The shoulder drive of a humanoid robot is a round unit with its motor electronics at the rear. This part closes that rear and carries the electronics. Datum: the drive's axis and the housing's rear face; angles count from the cable socket.

- Housing: 82 mm across, bore 71 with a 0.3 lead-in, M3 threads on a 76 circle at 30, 150, 210 and 330°.
- Driver board: its back lies 0.9 inside the bore. Its tallest parts, and three posts with M2 threads on a 57 circle at 60, 180 and 300°, end 4.5 behind the datum.
- The board sheds its heat into this part through soft pads.
- Socket at 0°: 18 wide, from radius 30 outward, ending 6.5 behind the datum. It stays open to a plug.
- Dry rooms; 60 a year.

The board's heat asks for metal close behind it, so the cover is 6061, turned from bar, then notched and drilled, and anodised black. Its 2 mm floor lies right on the pads and posts, and its back ends level with the socket, 6.5 mm behind the housing.

Three M2 countersunk screws hold the board. Their heads reach 1.25 mm deep, in countersinks of 1.05 mm, so the floor is thick enough. Board and cover then go on as one unit.

A spigot of 70.97 mm reaches 0.7 mm into the bore, which leaves 0.2 to the board. The bore's lead-in takes 0.3 of it, and a broken edge 0.1, so 0.3 mm is left to centre the cover; a spigot of 0.4 mm would have nothing left. The room inside is 67 across. A notch 19 mm wide, from radius 26.5 outward, frees the socket.

The four M3 heads lie in slots 6.5 wide and 3 deep that run out through the rim. That leaves 3.5 mm under each head and a 1.25 mm wall to the room inside.

The part in CadQuery (millimetres):

```python
"""Medium cover, for the shoulder drive.

z = 0 is the drive's output face, and the rear looks toward -z: the housing's rear face lies on z = -51.5, the cover's back on z = -58. The socket points along +x.
"""

import math
import cadquery as cq

CLEARANCE = {2: 2.4, 3: 3.4}
COUNTERBORE = {3: 6.5}
SUNK_HEAD = {2: 4.5}  # ISO 10642
PLAY = 0.03  # a spigot is this much under its H7 bore
OD, LENGTH = 82, 58
REAR = (3, 76, (30, 150, 210, 330))
COVER_H, COVER_FLOOR = 6.5, 2
BOARD_T, BOARD_ROOM = 1.6, 9  # the driver's front lies this far inside the drive's back
BOARD_D = 71
SOCKET_W = 18


def polar(radius, degrees):
    return radius * math.cos(math.radians(degrees)), radius * math.sin(math.radians(degrees))


size, circle, angles = REAR
rear = LENGTH - COVER_H
spigot, edge = BOARD_D - PLAY, 1
end = LENGTH - BOARD_ROOM + BOARD_T + 0.2  # the spigot passes the bore's lead-in and stays this clear of the board

cover = (
    cq.Workplane("XZ")
    .polyline([
        (0, COVER_FLOOR - LENGTH),
        (BOARD_D / 2 - 2, COVER_FLOOR - LENGTH),
        (BOARD_D / 2 - 2, -end),
        (spigot / 2, -end),
        (spigot / 2, -rear),
        (OD / 2, -rear),
        (OD / 2, edge - LENGTH),
        (OD / 2 - edge, -LENGTH),
        (0, -LENGTH),
    ])
    .close()
    .revolve(360, (0, 0, 0), (0, 1, 0))
)

# notch for the socket
notch_x = BOARD_D / 2 - 9
notch = (
    cq.Workplane("XY", origin=(notch_x, 0, -LENGTH))
    .box(OD - notch_x, SOCKET_W + 1, LENGTH, centered=(False, True, False))
    .edges("|Z")
    .fillet(3.5)
)
cover = cover.cut(notch)

# room for the heads
for a in angles:
    x, y = polar((circle / 2 + OD) / 2, a)
    room = (
        cq.Workplane("XY", origin=(x, y, -LENGTH))
        .slot2D(OD - circle / 2 + COUNTERBORE[size], COUNTERBORE[size], a)
        .extrude(size)
    )
    cover = cover.cut(room)

# cover screws, and countersunk screws into the driver's three posts
back = cq.Plane(origin=(0, 0, -LENGTH), xDir=(1, 0, 0), normal=(0, 0, -1))
cover = (
    cover.copyWorkplane(cq.Workplane(back))
    .pushPoints([polar(circle / 2, a) for a in angles])
    .hole(CLEARANCE[size])
)
cover = (
    cover.copyWorkplane(cq.Workplane(back))
    .polarArray((BOARD_D - 14) / 2, 60, 360, 3)
    .cskHole(CLEARANCE[2], SUNK_HEAD[2], 90)
)

result = cover
```
